At the outer end of a lifting ram, one piece has to close the cylinder, guide and seal the rod, stop the ram at full stroke and close the oil jacket. The cylinder ends in an M36 x 1.5 male thread with a plain nose, 33.8 mm in diameter and 3 mm long, and is itself screwed down onto a copper washer by turning this piece. The rod is 24.92 mm in diameter, with a 28 mm shoulder that strikes at full stroke with up to 16.4 kN; it needs an O-ring of 2.5 mm cord and a bought wiper for a seat 32 mm wide and 5 mm deep. The jacket, 60 mm outside, has a 57 mm bore for an O-ring of 2 mm cord and ends 5.5 mm short of the cylinder's end. Yearly need: 2,000.

C45 hexagon bar, 60 mm across flats, gives the spanner its grip without milling. The threaded socket is 14 mm deep and ends at a flat floor. Its last 3 mm, where the cylinder's plain nose lies, are left for the thread's run-out. The floor bottoms on the cylinder, so further turning tightens that onto its washer.

The same floor stops the ram. The ring between the 25 mm bore and the 28 mm shoulder is 125 mm², so 16.4 kN presses on it with 131 MPa.

Beyond it, 17 mm of bore guides the rod, with a 29.1 mm groove that squeezes the O-ring by about 16%. The wiper's seat is at the outer end. Outside, a 56.8 mm spigot 10 mm long carries the jacket's O-ring. The hexagon's shoulder stays 1.5 mm clear of the jacket, so that only the floor bottoms.

Guide bore, seal grooves and thread are cut in one chucking, so that rod, cylinder and jacket share one axis.

The model, in CadQuery:

```python
"""Top nut. It bottoms on the cylinder, so its hexagon also tightens that onto its copper washer."""

import math

import cadquery as cq

PIN_PLAY = 0.2
ROD_D = 25
CYLINDER_THREAD = 36
TANK_SEAT = 57
SPIGOT_L = 10
NUT_AF, NUT_L, NUT_SOCKET = 60, 36, 14
ROD_SEAL = (24, 2.5, 29.1, 3.3, 22)
TANK_SEAL = (53, 2, 53.8, 2.7, 4)
ROD_WIPER = (ROD_D, 32, 5, 7)


def turned(*profile):
    """A half section of (diameter, z) points, revolved about z."""
    return (
        cq.Workplane("XZ")
        .polyline([(d / 2, z) for d, z in profile])
        .close()
        .revolve(360, (0, 0, 0), (0, 1, 0))
    )


def groove(outside, root, start, width):
    return [(outside, start), (root, start), (root, start + width), (outside, start + width)]


def seal_groove(d, seal, backup=0):
    _, _, root, width, at = seal
    return groove(d, root, at - width / 2, width + backup)


(_, seat, deep, _), spigot, corners = ROD_WIPER, TANK_SEAT - PIN_PLAY, 1.2 * NUT_AF
result = (
    cq.Workplane("XY")
    .polygon(6, NUT_AF / math.cos(math.pi / 6))
    .extrude(NUT_L)
    .intersect(
        turned((CYLINDER_THREAD, 0), (spigot, 0), *seal_groove(spigot, TANK_SEAL), (spigot, SPIGOT_L), (corners, SPIGOT_L), (corners, NUT_L - 4),
               (NUT_AF - 2, NUT_L), (seat, NUT_L), (seat, NUT_L - deep), (ROD_D, NUT_L - deep), *seal_groove(ROD_D, ROD_SEAL)[::-1],
               (ROD_D, NUT_SOCKET), (CYLINDER_THREAD, NUT_SOCKET))
    )
)
```
